This is the lever a driver pumps to tighten a chain binder. It swings round the binder's barrel and carries the ratchet pawl. Datum: the barrel's axis, with x along the lever.

- Barrel: 41.7 mm tube, with a ridged band of about 42.3 mm that must pass through the lever at assembly.
- Ratchet wheel: 68 mm across, 23 mm wide over its hub, held between the lever's two sides.
- Pawl: 23 mm wide, on a 9.9 mm pin at x = 54; its tail sweeps 17.3 mm round the pin. Its noses must stick out sideways for a thumb.
- Plunger: 11.7 mm across and 32 mm long, its tip at x = 68.2, pushed toward the barrel by a spring that needs 20 mm behind it.
- A 6 × 10 mm grooved pin near the tip holds a rating tag.
- Pull at the tip: 300 N in use, 600 N at worst.
- Reach at most 400 mm; keep it light.
- Gloved hands, mud, road salt.
- 30,000 a year.

At this volume a forging die pays, so the handle is drop forged flat in C45, parted on its mid-plane, with 6° of draft and rounded edges. Reach is 360 mm.

A 24 mm fork is milled through the head, leaving 9.5 mm cheeks. Bosses thicken them to 13.5 mm round the bores, for bearing length on the barrel. The bores are cut in line at 42.5 mm, which passes the ridged band and leaves 0.8 mm of play for grit. The fork's root at x = 75 clears the pawl's tail.

A 12 mm socket, drilled from the fork to x = 120, takes plunger and spring. It runs through the waist, 25 × 21 mm at x = 115.

The grip is 16 mm thick and widens to 28 mm at the tip. Panels sunk in both sides leave a 5 mm web and save about 0.2 kg. Near their inner end 600 N × 204 mm gives about 95 MPa, the highest stress. The tag's hole is blind, in solid metal beyond the panels. A small countersink leads the pawl pin in.

The model, in CadQuery:

```python
"""Handle."""

import cadquery as cq
from math import acos, atan2, cos, hypot, pi, radians, sin, tan

DRAFT = 6
DRILL_POINT = 118
CHEEK_BORE = 42.5
HANDLE_L, HEAD_R, BOSS_D, BOSS_W, EDGE_R = 360, 34, 56, 51, 2
FORK_W, FORK_GAP, FORK_ROOT, FORK_R = 43, 24, 75, 5.2  # root radius
SHANK_W, GRIP_W = 21, 16
SHOULDER_FROM, SHOULDER_TO, SHOULDER_R = 83, 98, 10
STEP_FROM, STEP_TO, STEP_R = 135, 140, 4
WAIST_AT, WAIST_W, WAIST_R, END_W, END_R = 115, 25, 100, 28, 6
PANEL_FROM, PANEL_TO, PANEL_W, PANEL_R, PANEL_DRAFT, WEB = 148, 328, 16, 3, 10, 5  # sunk both sides of the grip
TAG_AT = 340
TAG_D = 6
TAG_L = 10
TAG_HOLE_L = TAG_L + 1
PIVOT_AT = 54
PIVOT_HOLE = 10
PIVOT_SINK = 11
SOCKET_D, SOCKET_TO = 12, 120


def outline(circles):
    """The wire of arcs and their common tangents, anticlockwise round the circles."""
    def normal(a, b):
        dx, dy = b[0] - a[0], b[1] - a[1]
        return atan2(dy, dx) - acos((a[2] - b[2]) / hypot(dx, dy))

    def on(circle, angle):
        return circle[0] + circle[2] * cos(angle), circle[1] + circle[2] * sin(angle)

    wire = cq.Workplane("XY").moveTo(*on(circles[0], normal(circles[-1], circles[0])))
    for before, circle, after in zip(circles[-1:] + circles, circles, circles[1:] + circles):
        start, end, way = normal(before, circle), normal(circle, after), 1 if circle[2] > 0 else -1
        middle = start + way * (way * (end - start) % (2 * pi)) / 2
        wire = wire.threePointArc(on(circle, middle), on(circle, end)).lineTo(*on(after, end))
    return wire.close()


def both_sides(middle, side):
    return [middle, *side, *[(x, -y, r) for x, y, r in reversed(side)]]


def drill_point(d):
    return d / 2 / tan(radians(DRILL_POINT / 2))


def drilled(plane, d, depth):
    """A blind hole with the drill's point, along the plane's normal."""
    bore = cq.Solid.makeCylinder(d / 2, depth, plane.origin, plane.zDir)
    point = cq.Solid.makeCone(d / 2, 0, drill_point(d), plane.origin + plane.zDir * depth, plane.zDir)
    return cq.Workplane(obj=bore).union(cq.Workplane(obj=point))


def handle_forging():
    """The handle as it leaves the dies, which part on z = 0."""
    side = outline(both_sides((0, 0, HEAD_R), [(WAIST_AT, -WAIST_W / 2 - WAIST_R, -WAIST_R), (HANDLE_L - END_R, END_R - END_W / 2, END_R)]))
    front = (
        cq.Workplane("XZ")
        .polyline([(-2 * HEAD_R, 0), (2 * HANDLE_L, 0), (2 * HANDLE_L, GRIP_W / 2), (STEP_TO, GRIP_W / 2), (STEP_FROM, SHANK_W / 2),
                   (SHOULDER_TO, SHANK_W / 2), (SHOULDER_FROM, FORK_W / 2), (-2 * HEAD_R, FORK_W / 2)])
        .close()
        .extrude(2 * HEAD_R, both=True)
    )
    front = front.edges("|Y").filter(lambda e: SHOULDER_FROM - 0.1 < e.Center().x < SHOULDER_TO + 0.1).fillet(SHOULDER_R)
    front = front.edges("|Y").filter(lambda e: STEP_FROM - 0.1 < e.Center().x < STEP_TO + 0.1).fillet(STEP_R)
    forging = side.extrude(BOSS_W / 2, taper=DRAFT).intersect(front)

    # the rim of the top faces, with the straight edge at the grip's end
    forging = (
        forging.faces()
        .filter(lambda face: face.normalAt().z > 0.5)
        .edges("not |Y or >X")
        .fillet(EDGE_R)
    )

    boss = cq.Workplane("XY", origin=(0, 0, FORK_W / 2)).circle(BOSS_D / 2).extrude((BOSS_W - FORK_W) / 2, taper=DRAFT)
    forging = (
        forging.union(boss)
        .edges(cq.selectors.BoxSelector((-1, -1, FORK_W / 2 - 1), (1, 1, BOSS_W / 2 + 1)))
        .fillet(EDGE_R)
    )

    panel = (
        cq.Workplane("XY", origin=((PANEL_FROM + PANEL_TO) / 2, 0, GRIP_W / 2))
        .slot2D(PANEL_TO - PANEL_FROM, PANEL_W)
        .extrude((WEB - GRIP_W) / 2, taper=PANEL_DRAFT)
        .faces("<Z")
        .edges()
        .fillet(PANEL_R)
    )
    return forging.cut(panel).mirror("XY", union=True)


forging = handle_forging()
fork = cq.Workplane("XY").box(2 * FORK_ROOT, 4 * HEAD_R, FORK_GAP).edges("|Y").fillet(FORK_R)
cheek_bore = cq.Workplane("XY").circle(CHEEK_BORE / 2).extrude(BOSS_W, both=True)
handle = (
    forging.cut(fork)
    .cut(cheek_bore)
    .copyWorkplane(cq.Workplane(cq.Plane((0, 0, -FORK_W / 2), (1, 0, 0), (0, 0, -1))))
    .pushPoints([(PIVOT_AT, 0)])
    .cskHole(PIVOT_HOLE, PIVOT_SINK, 90)
    .cut(drilled(cq.Plane.named("YZ"), SOCKET_D, SOCKET_TO))
    .cut(drilled(cq.Plane((TAG_AT, 0, GRIP_W / 2), (1, 0, 0), (0, 0, -1)), TAG_D, TAG_HOLE_L))
)

result = handle
```
